Where two formed ABS covers of a hospital cart meet edge to edge, this piece holds them in line from behind, and one cover must come off for service. Both walls are 3 mm thick and lean away from the seam by 3°, so that together they form a shallow ridge. One wall has a 4.1 mm hole, 9 mm from the seam and square to the wall, for a 3.5 x 13 mm tapping screw. Loads are the covers' own weight and knocks. One cart has 21 such places, which makes 420 a year.

One half of the tab is bonded inside one cover, and the other half takes the screw. Its front has the same ridge as the seam: two faces that fall back 3° from the middle, so both walls lie flat on it. 

The screw sets the thickness. After 3 mm of wall, 10 mm of thread is left. The tab is 11 mm thick at the ridge and about 10.5 at the screw, so the point stays inside. The 2.8 mm pilot hole stands square to the leaning wall, and the head seats evenly.

Each half is 16 by 40 mm, which gives 640 mm² of glue. ABS bonds well to ABS covers. Printing suits a block this small at a few hundred a year, with no mould to pay for.

The model, in build123d:

```python
"""Seam tab. Bonded inside one cover."""

import math
from build123d import *

SKIN = 3
DRAFT = 3
TAB_HALF, TAB_T, TAB_SCREW = 16, 11, 9  # seam tab: half height, thickness, screw from the seam
TAB_BEHIND = SKIN / math.cos(math.radians(DRAFT))


def disc(d, at=(0, 0)):
    with BuildSketch() as sketch:
        with Locations(at):
            Circle(d / 2)
    return sketch.sketch


def outline(corners, inset=0):
    """A polygon with rounded corners, or its parallel at a distance inside."""
    spans = []
    for before, (x, y, r), after in zip(corners[-1:] + corners[:-1], corners, corners[1:] + corners[:1]):
        here = Vector(x, y)
        a, b = (here - Vector(before[:2])).normalized(), (Vector(after[:2]) - here).normalized()
        bend = math.atan2(a.cross(b).Z, a.dot(b))
        inward = Vector(-a.Y - b.Y, a.X + b.X).normalized()
        here += inward * (inset / math.cos(bend / 2))
        r = max(r - math.copysign(1, bend) * inset, 0) if r else 0
        reach = r * abs(math.tan(bend / 2))
        spans.append((here - a * reach, here + inward * math.copysign(r / math.cos(bend / 2) - r, bend), here + b * reach))
    return joined(spans)


def joined(arcs):
    with BuildSketch() as sketch:
        with BuildLine():
            for (start, middle, end), following in zip(arcs, arcs[1:] + arcs[:1]):
                if (end - start).length > 1e-6:
                    ThreePointArc(start, middle, end)
                if (following[0] - end).length > 1e-6:
                    Line(end, following[0])
        make_face()
    return sketch.sketch


def slab(sketch, z0, z1, plane=Plane.XY, mode=Mode.ADD):
    extrude(plane.offset(z0) * sketch, amount=z1 - z0, dir=plane.z_dir, mode=mode)


def pocket(sketch, z0, z1, plane=Plane.XY):
    slab(sketch, z0, z1, plane, Mode.SUBTRACT)


def drilled(points, d, z0, z1, plane=Plane.XY):
    """Holes from z0 to z1 along the plane's normal."""
    pocket(Sketch([disc(d, p).face() for p in points]), min(z0, z1), max(z0, z1), plane)


lean = TAB_HALF * math.tan(math.radians(DRAFT))
with BuildPart() as tab:
    slab(outline([(-TAB_HALF, -TAB_T, 0), (TAB_HALF, -TAB_T, 0), (TAB_HALF, -lean, 0), (0, 0, 0), (-TAB_HALF, -lean, 0)]), -20, 20, Plane.YZ)
    drilled([(0, TAB_SCREW)], 2.8, 0, -SKIN - TAB_T - 1, Plane(Pos(0, 0, TAB_BEHIND) * Rot(-DRAFT, 0, 0)))

result = tab.part
```
